A hollow 20 mm rod pushes on a hardened steel face, and the exact point of contact must be adjustable. From the rod's front end it has a 16 mm bore 24 mm deep, then an M12 × 1 thread to 51 mm, then a 7.2 mm passage to the far end, the only way in for a key once all is built. The contact stands 4 mm ahead of the rod, adjustable by ±3.05 mm; an 8 mm long hollow lock screw, which passes a 5 mm key, follows in the same thread. First contact falls on a polyurethane cylinder, 10 × 15 mm, that gives 2 mm before steel carries up to 2,850 N. Air at 10 bar around the front must not escape through the rod. Annual need is 800 pieces.

Steel meets hard steel here, so the part is turned from tempered 42CrMo4 and its front rim is hardened.

The polyurethane sits in a pocket in the tip: its foot is gripped at 9.6 mm, the rest has 11.5 mm in which to bulge, and 2 mm stand out. The rim around it bears on about 66 mm², so 2,850 N gives 43 MPa. The body is 15.8 mm across and 24 mm long, with an O-ring groove behind the pocket that seals in the rod's bore. Its rear shoulder stays 4 mm off the bore's floor, which leaves room for the 3.05 mm inward.

Behind follow a thread relief and the M12 × 1 thread, to 43 mm in all. That ends 39 mm inside the rod; with the lock screw and the setting it comes to 50 mm, within the 51 of thread. A 5 mm hexagon socket in the rear takes the key through the lock screw. One turn moves the contact 1 mm.

The model, in build123d:

```python
"""Stop screw. Z runs from the contact rim back into the rod, whose front end lies at z = 4 in the middle setting."""

from build123d import *

SEAM = 0.3  # chamfer round the front rim and at the pocket's mouth
LEAD = 0.5  # lead-in at the body's rear edge
CORD_GROOVE = 2.7
ROD_PITCH = 1
RELIEF_W = 2
STOP_D = 15.8
STOP_BODY = 24
STOP_L = 43
STOP_TAP = 12
STOP_RELIEF_D = 10.4
STOP_KEY = 5
STOP_KEY_DEPTH = 6
STOP_GROOVE_D = 12.8
STOP_GROOVE_Z = 16
STOP_BUFFER_L = 15
CUSHION = 2
BUFFER_FOOT_D, BUFFER_FOOT_L, BUFFER_ROOM = 9.6, 4, 11.5  # its foot is gripped, and the rest has room to bulge
DOWN = (Align.CENTER, Align.CENTER, Align.MAX)


def on_level(z, way, spots=((0, 0),)):
    """Places (x, y) on the level face at z, which looks along way."""
    return Locations(*[Plane((x, y, z), x_dir=(1, 0, 0), z_dir=(0, 0, way)) for x, y in spots])


def hole(d, depth, lead=0, lead_depth=None):
    """A hole into the face, with a chamfer at its mouth."""
    Cylinder(d / 2, depth, align=DOWN, mode=Mode.SUBTRACT)
    if lead:
        Cone(d / 2, d / 2 + lead, lead_depth or lead, align=DOWN, mode=Mode.SUBTRACT)


def turned(*corners, mode=Mode.ADD):
    """Revolves a half section, given by its corners (diameter, z), about Z."""
    with BuildSketch(Plane.XZ) as half:
        with BuildLine():
            Polyline(*[(d / 2, z) for d, z in corners], close=True)
        make_face()
    revolve(half.sketch, Axis.Z, mode=mode)


def groove(root, outside, z, width):
    turned((root, z), (outside + 1, z), (outside + 1, z + width), (root, z + width), mode=Mode.SUBTRACT)


def hex_socket(plane, key, depth):
    with BuildSketch(plane) as socket:
        RegularPolygon(key / 2, 6, major_radius=False)
    extrude(socket.sketch, amount=-depth, mode=Mode.SUBTRACT)


def stop_buffer_pocket(proud):
    """Holds a polyurethane buffer, which stands so far proud of the face."""
    hole(BUFFER_FOOT_D, STOP_BUFFER_L - proud)
    hole(BUFFER_ROOM, STOP_BUFFER_L - proud - BUFFER_FOOT_L, SEAM)


with BuildPart() as part:
    turned((0, 0), (STOP_D - 2 * SEAM, 0), (STOP_D, SEAM), (STOP_D, STOP_BODY - LEAD), (STOP_D - 2 * LEAD, STOP_BODY),
           (STOP_TAP, STOP_BODY), (STOP_TAP, STOP_L - ROD_PITCH), (STOP_TAP - 2 * ROD_PITCH, STOP_L), (0, STOP_L))
    groove(STOP_GROOVE_D, STOP_D, STOP_GROOVE_Z, CORD_GROOVE)
    groove(STOP_RELIEF_D, STOP_TAP, STOP_BODY, RELIEF_W)
    hex_socket(Plane.XY.offset(STOP_L), STOP_KEY, STOP_KEY_DEPTH)
    with on_level(STOP_L, 1):
        hole(STOP_KEY, STOP_KEY_DEPTH + 2)  # room for the broach's chips
    with on_level(0, -1):
        stop_buffer_pocket(CUSHION)

result = part.part
```
